This part closes the corner of a robot's wrist, where two barrels meet at a right angle. It is the part of the arm most likely to brush against someone's hand or forearm, so keep it rounded.

The opening lies in a flat elliptical face, 150 × 106 mm. From the centre of the ellipse, long axis first, M3 threads 6.5 mm deep lie at (±68, 0), (±43.7, ±35.2) and (0, ±46). A thin signal cable turns the corner just below the face, and its slack may bulge 10 mm above it.

A foam gasket lies between, 1.5 mm as cut and 1 mm as fitted. Coolant spray must not get in (IP65). The cap bears no load from the tool, and fitters remove it to reach the last joint's drive. 300 a year.

A dome answers the call for a rounded corner, and it leaves ample room for the slack cable. The cap is injection moulded in PC-ABS with a 3.2 mm wall. It has an elliptical lip, 3.5 mm high, and from 2 mm inside the lip's edge the dome rises to about 32 mm above the wrist's face.

The screws are the difficulty. They stand only 7 mm from the edge, where the dome is steep, and a plain counterbore there would leave a thin, sharp sliver on its outer side. Each of the eight M3 screws therefore sits in a notch, 6.9 mm wide, that is open toward the rim. It also gives a driver a straight way in.

Left square, the lip's upper edge and the edges that the notches cut in the dome would scrape a hand that brushes past, so all of them are rounded to 1 mm. The lip ends level with the notches' floors: if it were 3 mm high, each floor would end in a step of 0.5 mm, too low for that radius.

Ø6 stops under the screws reach through the gasket to the casting. They fix its thickness at 1 mm and keep the screw force off the foam.

CAD program (build123d, mm):

```python
"""Wrist cap, drawn as it sits on the arm. The origin is the centre of the wrist's elliptical face, whose long axis lies along (1, 1, 0); the cap rises from it toward (-1, 1, 0)."""

import math
from dataclasses import dataclass
from functools import cache
from build123d import *

GASKET = 1
STOP = {3: 6, 4: 8, 5: 10}  # across the stop round each cover screw, which sets the gasket's squeeze
DRAFT = 1.2
COVER_WALL = 3.2
COVER_BOSS_WALL = 2
COVER_SCREW_SEAT = 4.5
CAP_AXES, CAP_LIP, CAP_H, CAP_SCREW_IN, CAP_NOTCH = (75, 53), 3.5, 30, 7, 6.8  # the lip ends level with the screws' seats
CAP_EDGE = 1  # radius of the edges that a hand can meet
PITCH = {3: 0.5, 4: 0.7, 5: 0.8, 6: 1, 7: 1, 12: 1.75}
CLEAR = {3: 3.4, 4: 4.5, 5: 5.5, 6: 6.6, 12: 13.5}
COUNTERBORE = {3: 6.5, 4: 9, 5: 11, 6: 11}


def polar(r, angle):
    return r * math.cos(math.radians(angle)), r * math.sin(math.radians(angle))


WRIST_FACE = Plane((0, 0, 0), x_dir=(1, 1, 0), z_dir=(-1, 1, 0))
SLOPE = math.tan(math.radians(DRAFT))
FLIP = Rot(180, 0, 0)


@dataclass(frozen=True, eq=False)
class Holes:
    """Holes that go down from a plane. kind: "clear", "flat", "blind", "reamed", "tapped" (blind) or "through" (tapped through)."""
    plane: Plane
    points: list
    d: float
    depth: float
    kind: str = "clear"

    @property
    def pitch(self):
        return PITCH.get(self.d, 0)

    @property
    def core(self):
        """Diameter of the drill."""
        return round(self.d - {"tapped": self.pitch, "through": self.pitch, "reamed": 0.1 if self.d < 5 else 0.2}.get(self.kind, 0), 2)

    @property
    def drilled(self):
        """Depth of the full diameter of the drill."""
        return self.depth + {"tapped": 3 * self.pitch, "reamed": 1}.get(self.kind, 0)

    def places(self, up=0):
        return [self.plane.location * Pos(*p, up) for p in self.points]


def spun(profile, plane=Plane.XY):
    """A solid of revolution from (radius, z) corners."""
    return plane * Solid.revolve(Face(Wire.make_polygon([(r, 0, z) for r, z in profile])), 360, Axis.Z)


def rod(plane, r, z0, z1, r1=None):
    return Solid.make_cone(r, r1, z1 - z0, plane.offset(z0)) if r1 else Solid.make_cylinder(r, z1 - z0, plane.offset(z0))


def cut(*solids):
    add(list(solids), mode=Mode.SUBTRACT)


def egg(a, ra, b, rb):
    """The outline round two circles: two arcs and their tangents."""
    a, b = Vector(a), Vector(b)
    way = (b - a).normalized()
    lean = math.degrees(math.acos((ra - rb) / (b - a).length))
    left, right = way.rotate(Axis.Z, lean), way.rotate(Axis.Z, -lean)
    return Wire([Edge.make_three_point_arc(a + left * ra, a - way * ra, a + right * ra), Edge.make_line(a + right * ra, b + right * rb),
                 Edge.make_three_point_arc(b + right * rb, b + way * rb, b + left * rb), Edge.make_line(b + left * rb, a + left * ra)])


def pad(plane, size, depth, slope=0.1):
    """A drafted pad with round ends that stands up to the plane."""
    half, r = (size[0] - size[1]) / 2, size[1] / 2
    return Solid.make_loft([plane.offset(-h) * egg((-half, 0), r + h * slope, (half, 0), r + h * slope) for h in (0, depth)], ruled=True)


def stops(holes):
    """One stands under the cover round each screw, and reaches through the gasket to the link."""
    return [place * rod(Plane.XY, STOP[holes.d] / 2, 0, GASKET + 0.5) for place in holes.places()]


def moulding(outside, room, holes):
    """A cover of even wall, with a boss round each sunk screw."""
    hole, head, seat, top = CLEAR[holes.d] / 2, COUNTERBORE[holes.d] / 2, COVER_SCREW_SEAT, 40
    pin = spun([(0, -1), (hole, -1), (hole, GASKET), (hole + seat * SLOPE, seat), (head, seat), (head + (top - seat) * SLOPE, top), (0, top)])
    with BuildPart() as cover:
        add(outside)
        cut(room.cut(*(place * rod(Plane.XY, head + COVER_BOSS_WALL, -2, top, head + COVER_BOSS_WALL + top * SLOPE) for place in holes.places())))
        add(stops(holes))
        cut(*(place * pin for place in holes.places()))
    return cover.part


def cap_outline(inset=0):
    return Wire.make_ellipse(CAP_AXES[0] - inset, CAP_AXES[1] - inset)


WRIST_HOLES = Holes(WRIST_FACE, [((CAP_AXES[0] - CAP_SCREW_IN) * c, (CAP_AXES[1] - CAP_SCREW_IN) * s) for c, s in (polar(1, a) for a in (0, 50, 90, 130, 180, 230, 270, 310))], 3, 6.5, "tapped")


def dome(inset, z, height):
    """Its elliptical sections start midway between two screws, so that no notch cuts the seam of its skin."""
    a, b = CAP_AXES[0] - inset, CAP_AXES[1] - inset
    oval = [(a * c, b * s) for c, s in (polar(1, 25 + 15 * k) for k in range(24))]
    section = lambda share: Wire([Edge.make_spline([(share * x, share * y) for x, y in oval], periodic=True, parameters=list(range(len(oval) + 1)))])
    return Solid.make_loft([WRIST_FACE.offset(z + height * s) * section(c) for c, s in (polar(1, angle) for angle in (0, 14, 28, 42, 56, 68, 78, 86))])


@cache
def make_wrist_cap():
    """Each screw sits in a notch that is open toward the rim, so that the steep dome leaves no knife edge outside it."""
    a, b = (half - CAP_SCREW_IN for half in CAP_AXES)
    with BuildPart() as lip:
        extrude(WRIST_FACE.offset(GASKET) * Face(cap_outline()), amount=CAP_LIP, dir=WRIST_FACE.z_dir)
        fillet(lip.faces().sort_by(Axis(WRIST_FACE.origin, WRIST_FACE.z_dir))[-1].edges(), CAP_EDGE)
    with BuildPart() as outside:
        add(dome(2, GASKET + 1, CAP_H))
        for (x, y), foot in zip(WRIST_HOLES.points, WRIST_HOLES.places(GASKET)):  # right through the dome's foot; the lip then gives each notch its floor
            outward = foot * Rot(0, 0, math.degrees(math.atan2(y / b ** 2, x / a ** 2)))
            cut(pad(Plane(outward * Pos(CAP_SCREW_IN / 2, 0) * FLIP), (CAP_SCREW_IN + CAP_NOTCH, CAP_NOTCH), CAP_H, SLOPE))
        at_notch = lambda p: p.Z > GASKET + CAP_LIP and min(math.dist((p.X, p.Y), screw) for screw in WRIST_HOLES.points) < CAP_NOTCH
        skin = outside.faces().sort_by(SortBy.AREA)[-1]
        fillet([e for e in skin.edges() if at_notch(WRIST_FACE.to_local_coords(e.center()))], CAP_EDGE)
        add(lip.part)
    return moulding(outside.part, dome(2 + COVER_WALL, GASKET - 1, CAP_H + 2 - COVER_WALL), WRIST_HOLES)


result = make_wrist_cap()
```
